- Braces a towing lug sideways under a container vehicle; one stands on each face of the lug.
- The lug is a 25 mm plate that hangs 680 mm from the girder flange to the centre of its eye. It is 350 mm long at the flange.
- The flange is 210 mm wide, with the lug in its middle. A diaphragm inside the girder stands directly above.
- The lowest 80 mm above the eye's centre must stay free for the shackle.
- Sideways pull at the eye: 30 kN.
- Outdoors, salt air.
- 240 a year.

Alone, the lug would bend at its root with 30,000 × 680 / (350 × 25² / 6) = 560 MPa, which is past yield. So each face gets a tapered plate of 15 mm S355, laser cut and welded to lug and flange.

The gusset is 600 mm deep and ends just where the shackle's room begins. At the top it reaches 92.5 mm, to the flange's edge, which gives the pair the full 210 mm to stand on. From 60 mm down it tapers to 25 mm, as the moment falls toward the eye.

The worst section lies about 450 mm below the flange, where the pair is 112 mm wide over the lug: 30,000 × 230 / (15 × 112² / 6) = 220 MPa, without counting the lug.

The inner top corner is cut by 15 mm to clear the weld between lug and flange.

CAD program (OpenSCAD, mm):

```openscad
// Tow gusset.

$fn = 96;

GIRDER_Z = 1160;
FLANGE_W = 210;
TOW_T = 25;
TOW_GUSSET_T = 15;
TOW_GUSSET_Z = 560;

reach = (FLANGE_W - TOW_T) / 2;
depth = GIRDER_Z - TOW_GUSSET_Z;
chamfer = 15;

linear_extrude(TOW_GUSSET_T)
    polygon([
        [chamfer, 0],
        [0, -chamfer],
        [0, -depth],
        [25, -depth],
        [reach, -60],
        [reach, 0]
    ]);
```
